A spray drone's two battery packs drop into the frame from above and are changed by hand many times a day. Each pack runs on two of these guides, one at either end, fixed to the vertical faces of two beams.

- Beam: 90 mm high. Behind its face are two M5 threads on the guide's centreline, 32.75 mm above and below mid-height.
- Pack: 14 kg. Each end has a vertical groove 51 mm wide, whose floor lies 8.5 mm from the beam's face. The groove is open at the bottom and runs to 245 mm below the beam's top.
- Seated, the pack hangs from a lug at each end, level with the beam's top. The lug is 36 mm wide and reaches to 0.5 mm from the beam.
- Up to 2 g in flight and on landing.
- Gloved hands, dust, rain and spray residue; no grease.
- 800 a year.

The pack has to find the guide blind, slide dry and then hang from it. Acetal slides without grease and takes up little water. The guide is sawn from flat bar, milled and drilled; a solid 8 mm section would sink if moulded.

It is 50 mm wide and 8 mm thick, which leaves 0.5 mm at each side of the groove and at its floor. It is 188 mm long and reaches 98 mm below the beam, so the pack is held well down its height and can't swing.

The top narrows by 6 mm a side over 12 mm and has a 4 mm chamfer on the sliding face, to catch the groove. That leaves a 4 mm ledge for the lug. At 2 g each guide carries 14 × 9.81 × 2 / 2 = 137 N on 36 × 3.5 mm, about 1.1 MPa.

The countersinks put the screw heads 0.5 mm under the face, clear of the pack. The lower corners are rounded to 5 mm.

The model, in CadQuery:

```python
"""Battery guide. A pack slides down two of these, and its head rests on them; the top is tapered at the sides and on the face to catch it.
The origin is at the beam's mid-height, on the sliding face; Z points up and Y toward the beam, whose face is at y = 8."""

import cadquery as cq

BEAM_H, BEAM_WALL = 90, 4
TONGUE_PLAY = 0.25
CROSS_FLANGE = 16
GUIDE_W = 50
GUIDE_T = 8
GUIDE_L = 188
GUIDE_R = 5
GUIDE_SINK = 0.5  # screw heads under the sliding face
GUIDE_LEAD = (6, 12)
GUIDE_CHAMFER = 4
DECK = BEAM_H / 2
CLEAR = {3: 3.4, 4: 4.5, 5: 5.5, 6: 6.6, 8: 9}

INSIDE_H = BEAM_H / 2 - BEAM_WALL - TONGUE_PLAY
GUIDE_SCREW_Z = INSIDE_H - CROSS_FLANGE / 2
GUIDE_CORNERS = [
    (GUIDE_W / 2, DECK - GUIDE_L),
    (GUIDE_W / 2, DECK - GUIDE_LEAD[1]),
    (GUIDE_W / 2 - GUIDE_LEAD[0], DECK),
]

guide = (
    cq.Workplane("XZ")
    .polyline(GUIDE_CORNERS + [(-x, z) for x, z in reversed(GUIDE_CORNERS)])
    .close()
    .extrude(-GUIDE_T)
    .edges("|Y")
    .edges("<Z")
    .fillet(GUIDE_R)
)

lead = (
    cq.Workplane("YZ")
    .polyline([(0, DECK - GUIDE_CHAMFER), (GUIDE_CHAMFER, DECK), (0, DECK)])
    .close()
    .extrude(GUIDE_W, both=True)
)
guide = guide.cut(lead)

guide = (
    guide.copyWorkplane(cq.Workplane("XZ"))
    .pushPoints([(0, -GUIDE_SCREW_Z), (0, GUIDE_SCREW_Z)])
    .cskHole(CLEAR[5], 11.2 + 2 * GUIDE_SINK, 90)
)

result = guide
```
